Users of a measuring machine clamp their parts to its granite table with M10 screws, tightened to at most 15 N m. Granite takes no thread, so each of the twelve clamping points needs a metal one that stays put for years: 3,600 pieces a year.

The plate is 70 mm thick and lapped on top, and nothing may stand above that face. A blind hole can be drilled to suit, up to 25 mm in diameter and 40 mm deep. The points are 150 mm apart and at least 135 mm from the plate's edges. Coolant drips from parts now and then.

An insert bonded in with epoxy loads the stone evenly, where an expanding one would wedge it. I turn it from 303 stainless, which stands coolant.

At 15 N m an M10 screw pulls with about 15 / (0.2 x 0.010) = 7,500 N. On an outside of 20 mm by 32 mm long that is 7,500 / 2,010 = 3.7 MPa of shear in the bond. The torque alone gives about 0.75 MPa.

Three grooves, 3 mm wide and down to 17 mm diameter, fill with epoxy and key the insert against pull-out. The metal left between groove and thread is about 148 mm², so it sees some 50 MPa. Rings don't stop it from turning, so the outside is also knurled, to 20 mm over the crests; the model leaves the knurl off. The M10 thread is 22 mm deep, and the lower edge is chamfered to enter the hole. If the thread ran right through, epoxy would rise into it from the blind hole and the screw couldn't go in. So the lower end stays solid: the tap drill goes 26.5 mm deep, and under its point a floor of about 3 mm is left.

The model, in CadQuery:

```python
"""Table insert. z = 0 is its top, which is set 0.5 below the plate's lapped face; its knurl is not drawn."""

import cadquery as cq

INSERT_D, INSERT_L, INSERT_GROOVE_D, INSERT_GROOVE_W, INSERT_GROOVE_ZS = 20, 32, 17, 3, (-9, -17, -25)
THREAD_L, DRILL_D, DRILL_L, DRILL_TIP = 22, 8.5, 26.5, 29.05  # the thread is blind: the floor under it keeps the epoxy out

bush = (
    cq.Workplane("XZ")
    .polyline([
        (0, -INSERT_L),
        (INSERT_D / 2 - 0.5, -INSERT_L),
        (INSERT_D / 2, 0.5 - INSERT_L),
        (INSERT_D / 2, 0),
        (5, 0),
        (5, -THREAD_L),
        (DRILL_D / 2, -THREAD_L),
        (DRILL_D / 2, -DRILL_L),
        (0, -DRILL_TIP),
    ])
    .close()
    .revolve(360, (0, 0), (0, 1))
)
for z in INSERT_GROOVE_ZS:
    groove = (
        cq.Workplane("XY", origin=(0, 0, z - INSERT_GROOVE_W / 2))
        .circle(INSERT_D / 2)
        .circle(INSERT_GROOVE_D / 2)
        .extrude(INSERT_GROOVE_W)
    )
    bush = bush.cut(groove)

result = bush
```
